- Job: see-through floor plate of a four-wheel robot car. It carries 0.5 kg midway between the axles; four gearmotors hang below.
- Datum: centre line, 15 mm behind the front axle; y runs to the tail.
- Gearmotors lie under it from x = ±31.7 to ±50.5 and press on it at x = ±40.3. Their hangers, 3 x 12.5 mm, pass through at x = ±30.2 and ±52, y = -35.5 and 57.5.
- Inside each inner hanger, a 5.5 mm lock nut, 4 mm high, sits centred 2.75 mm below the plate and needs a spanner. Its screw ends at x = ±23.5.
- Wheels, 68 mm, at y = -15 and 78, rise past the plate from x = ±58 outward.
- M3 posts: (±74.1, -76.9), (±35.7, 112).
- Driver board: 37 mm M3 square about y = -51.5, nuts below. Micro servo: 22.5 x 12 mm, screws 28 mm apart, y = -96.5.
- Motor leads come up near the driver.
- Indoors; 1,000 a year; presses take 80 mm at most.

The plate must be clear and is too long for the presses, so I laser-cut it from 3 mm acrylic.

The waist is 107 mm wide, 4.5 mm clear of the wheels. Ahead of y = -72 the nose widens to reach the front posts, 23 mm in front of the tyres.

The outer hangers sit in edge notches and the inner ones in slots, each with 0.4 mm of play. The web between them locates the gearmotor. The upper lock nut reaches 3.2 mm to its corners but has only 2.75 mm under the plate, so a 5 x 16 mm window beside each inner slot takes nut and spanner.

I centre the driver's holes at x = ±18.5. Their nuts then stay 1.8 mm inside the screw ends.

Wire slots 4 mm wide lie ahead of and behind the driver. Between the axles the narrowest section, beside a 49 mm slot, is 58 mm wide. Even the full moment of 4.9 N x 93 mm / 4 = 114 N mm gives only 1.3 MPa there.

The model, in CadQuery:

```python
"""Lower deck."""

import math
import cadquery as cq

SHEET = 3
WAIST_W = 107
NOSE_Y, NOSE_R, WING_Y = -115.5, 103.5, -72
TAIL_Y = 117
TIP_R, CORNER_R, SLOT_R = 2, 1.5, 1
HOLE = 3.2  # M3 clearance, ISO 273 fine
NOSE_HOLES, NOSE_HOLE_R, NOSE_HOLE_STEP = 9, 98.5, 12.2
TAIL_HOLES, TAIL_HOLE_Y = 7, 112
SIDE_HOLES, SIDE_HOLE_X, SIDE_HOLE_Y, SIDE_HOLE_PITCH = 4, 48.5, 11, 46
ROW_HOLES, ROW_AT, ROW_PITCH = 4, (-6, 67.5), 10
DRIVER_Y, DRIVER_PITCH = -51.5, 37  # L298N driver module
LOWER_DRIVER_X = 0  # centred on the lower deck, so that its nuts pass between the motor screws
SERVO_Y, SERVO_L, SERVO_W, SERVO_PITCH = -96.5, 23, 14, 28  # SG90 micro servo
SERVO_HOLE = 2.4  # small enough to leave a web beside the opening
WIRE_SLOT_W, END_SLOT_L, MID_SLOT_L = 4, 26.5, 49
END_SLOT_X, END_SLOT_YS = 27, (-82.5, 100)
MID_SLOTS = ((3.5, -21), (0, 41))
BOARD_SLOT_L, BOARD_SLOT_W = 10.5, 3.5
BOARD_SLOTS_ACROSS, BOARD_SLOTS_ALONG = ((-25, -14.5), (-25, 33.5)), ((28.5, -4.5), (28.5, 30.5))
TAB_W = 12.5
TAB_PLAY = 0.4
NUT_WINDOW_W, NUT_WINDOW_L = 5, 16  # beside each inner tab, the lower deck makes room for the upper lock nut and a 5.5 spanner
FRONT_AXLE_Y, WHEELBASE = -15, 93
BOX_T = 18.8
MOUNT_X = -20.5
NOSE_CENTRE_Y = NOSE_Y + NOSE_R
TAIL_HOLE_PITCH = WAIST_W / (TAIL_HOLES - 1)
AXLE_YS = (FRONT_AXLE_Y, FRONT_AXLE_Y + WHEELBASE)
BOX_X = WAIST_W / 2 - SHEET
TAB_XS = (BOX_X + SHEET / 2, BOX_X - BOX_T - SHEET / 2)


def polar(radius, angle):
    return radius * math.cos(math.radians(angle)), radius * math.sin(math.radians(angle))


def nose_hole(k):
    x, y = polar(NOSE_HOLE_R, -90 + NOSE_HOLE_STEP * (k - (NOSE_HOLES - 1) / 2))
    return x, NOSE_CENTRE_Y + y


def windows(points, length, width, radius):
    """Cutters for rounded rectangular openings."""
    return (
        cq.Workplane("XY")
        .pushPoints(points)
        .box(length, width, SHEET, centered=(True, True, False))
        .edges("|Z")
        .fillet(radius)
    )


def hole_grid(centre, x_pitch, y_pitch, columns, rows):
    """Cutters for a grid of M3 holes."""
    return (
        cq.Workplane("XY", origin=(*centre, 0))
        .rarray(x_pitch, y_pitch, columns, rows)
        .circle(HOLE / 2)
        .extrude(SHEET)
    )


# Nose and waist
wing_x = math.sqrt(NOSE_R**2 - (WING_Y - NOSE_CENTRE_Y) ** 2)
nose = (
    cq.Workplane("XY")
    .moveTo(-wing_x, WING_Y)
    .threePointArc((0, NOSE_Y), (wing_x, WING_Y))
    .close()
    .extrude(SHEET)
    .edges("|Z")
    .fillet(TIP_R)
)
waist = (
    cq.Workplane("XY")
    .box(WAIST_W, TAIL_Y - WING_Y, SHEET, centered=(True, False, False))
    .translate((0, WING_Y, 0))
)
deck = (
    nose.union(waist)
    .edges("|Z")
    .filter(lambda e: math.isclose(abs(e.Center().x), WAIST_W / 2, abs_tol=1e-4))
    .fillet(CORNER_R)
)

# Notches for the outer motor tabs, slots for the inner ones; the web between them locates the gearmotor
deck = (
    deck.pushPoints([(side * x, y + MOUNT_X) for side in (1, -1) for y in AXLE_YS for x in TAB_XS])
    .rect(SHEET + TAB_PLAY, TAB_W + TAB_PLAY)
    .cutBlind(SHEET)
)
nut_window_x = TAB_XS[1] - (SHEET + NUT_WINDOW_W) / 2
deck = deck.cut(
    windows(
        [(side * nut_window_x, y + MOUNT_X) for side in (1, -1) for y in AXLE_YS],
        NUT_WINDOW_W,
        NUT_WINDOW_L,
        SLOT_R,
    )
)

# Servo opening, wire slots and slots for a controller board
deck = (
    deck.cut(windows([(0, SERVO_Y)], SERVO_L, SERVO_W, SLOT_R / 2))
    .pushPoints([(side * SERVO_PITCH / 2, SERVO_Y) for side in (1, -1)])
    .circle(SERVO_HOLE / 2)
    .cutBlind(SHEET)
)
end_slots = [(side * END_SLOT_X, y) for side in (1, -1) for y in END_SLOT_YS]
deck = (
    deck.cut(windows(end_slots, END_SLOT_L, WIRE_SLOT_W, SLOT_R))
    .cut(windows(MID_SLOTS, MID_SLOT_L, WIRE_SLOT_W, SLOT_R))
    .cut(windows(BOARD_SLOTS_ACROSS, BOARD_SLOT_L, BOARD_SLOT_W, SLOT_R))
    .cut(windows(BOARD_SLOTS_ALONG, BOARD_SLOT_W, BOARD_SLOT_L, SLOT_R))
)

# M3 holes
deck = (
    deck.pushPoints([nose_hole(k) for k in range(NOSE_HOLES)])
    .circle(HOLE / 2)
    .cutBlind(SHEET)
    .cut(hole_grid((0, TAIL_HOLE_Y), TAIL_HOLE_PITCH, 1, TAIL_HOLES - 2, 1))
    .cut(hole_grid((0, SIDE_HOLE_Y), 2 * SIDE_HOLE_X, SIDE_HOLE_PITCH, 2, SIDE_HOLES))
    .cut(hole_grid(ROW_AT, 1, ROW_PITCH, 1, ROW_HOLES))
    .cut(hole_grid((LOWER_DRIVER_X, DRIVER_Y), DRIVER_PITCH, DRIVER_PITCH, 2, 2))
)

result = deck
```
